A robot gripper has two fingers, each carried by a pair of parallel arms so that it stays upright as it moves. The same part must serve on both sides. Datum: the outer arm's pin, x away from the gripper's centre, y toward the fingertip.

- Outer arm: 12 mm thick, pin at (0, 0).
- Inner arm: 12.6 mm thick, pin at (−9.5, 16.5).
- Both arm ends are 9 mm wide and rounded. They turn on 4 mm pins 20 mm long, which stay fixed in the finger.
- Rubber pad: slips over the tip. Its cavity is 12 mm wide and 6 mm deep, with a round end centred at y = 46 and an open end at y = 28. Its seat on the finger is at x = −15.
- The pad's two studs, 3.3 mm thick and 5 mm long, stand at y = 35 and 46.
- Load: up to 220 N on the pad, in x.
- 1,000 a year.

The finger is a fork at one end and a flat tip at the other, milled from 6061-T6 and tumbled to take off sharp edges. It is symmetrical through its thickness, so turning it over gives the other hand.

The fork is 20 mm thick, to match the pins, with a slot of 12.8 mm. That leaves 0.1 mm each side of the thicker arm, and two cheeks of 3.6 mm that grip the pins by a press fit. The slot ends 1 mm beyond the inner arm's round end.

The tip is 6 mm thick and 12 mm wide, to fill the pad's cavity. With 220 N at its very end, 24 mm from where it narrows, the stress is 220 × 24 / 72 = 73 MPa, well below the alloy's yield. Two 3 mm through holes hold the studs by squeeze, so a worn pad pulls off.

CAD program (CadQuery, mm):

```python
"""Finger."""

import cadquery as cq

PIN_FIT = 0.02
SHELL_BOSS = 6.4
CRANK_PIVOT = (17, 128)
LINK_PIVOT = (7.5, 144.5)
LINK_W = 9
PIN_D = 4
FINGER_T = 20
TIP_T = 12
TIP_X = -12
TIP_W = 6
TIP_FROM = 26
TIP_TO = 52
TIP_HOLE_D = 3
TIP_HOLE_PITCH = 11

KNUCKLE = (LINK_PIVOT[0] - CRANK_PIVOT[0], LINK_PIVOT[1] - CRANK_PIVOT[1])  # the finger's inner pin
FINGER_SLOT_TO = KNUCKLE[1] + LINK_W / 2 + 1


def finger_outline():
    x0, x1 = TIP_X - TIP_W / 2, TIP_X + TIP_W / 2
    return cq.Workplane("XY", origin=(0, 0, -FINGER_T / 2)).polyline(
        [(-2, -7), (7, -2), (-6, TIP_FROM - 3), (x1, TIP_FROM - 1), (x1, TIP_TO), (x0, TIP_TO), (x0, KNUCKLE[1])]
    ).close()


def finger_holes():
    return (
        cq.Workplane("XY", origin=(0, 0, -FINGER_T / 2))
        .pushPoints([(0, 0), KNUCKLE])
        .circle((PIN_D - PIN_FIT) / 2)
        .extrude(FINGER_T)
    )


def tip_relief():
    return cq.Workplane("XY", origin=(TIP_X, TIP_FROM + 2, TIP_T / 2)).box(
        20, 36, (FINGER_T - TIP_T) / 2, centered=(True, False, False)
    )


def tip_plane():
    return cq.Workplane("YZ", origin=(TIP_X - TIP_W / 2, TIP_TO - TIP_T / 2, 0))  # at the centre of the tip's round end


def tip_holes():
    return tip_plane().pushPoints([(0, 0), (-TIP_HOLE_PITCH, 0)]).circle(TIP_HOLE_D / 2).extrude(TIP_W)


def tip_corners():
    waste = tip_plane().center((TIP_T + 4) / 2, 0).rect(TIP_T + 4, TIP_T + 16).extrude(TIP_W)
    return waste.cut(tip_plane().circle(TIP_T / 2 + 0.01).extrude(TIP_W))


slot = cq.Workplane("XY", origin=(0, FINGER_SLOT_TO - 30, 0)).box(60, 60, 2 * SHELL_BOSS)

finger = (
    finger_outline()
    .extrude(FINGER_T)
    .edges("|Z and (not >Y)")
    .fillet(3.2)
    .cut(tip_relief())
    .cut(tip_relief().mirror("XY"))
    .cut(slot)
    .cut(tip_corners())
    .cut(finger_holes())
    .cut(tip_holes())
)

result = finger
```
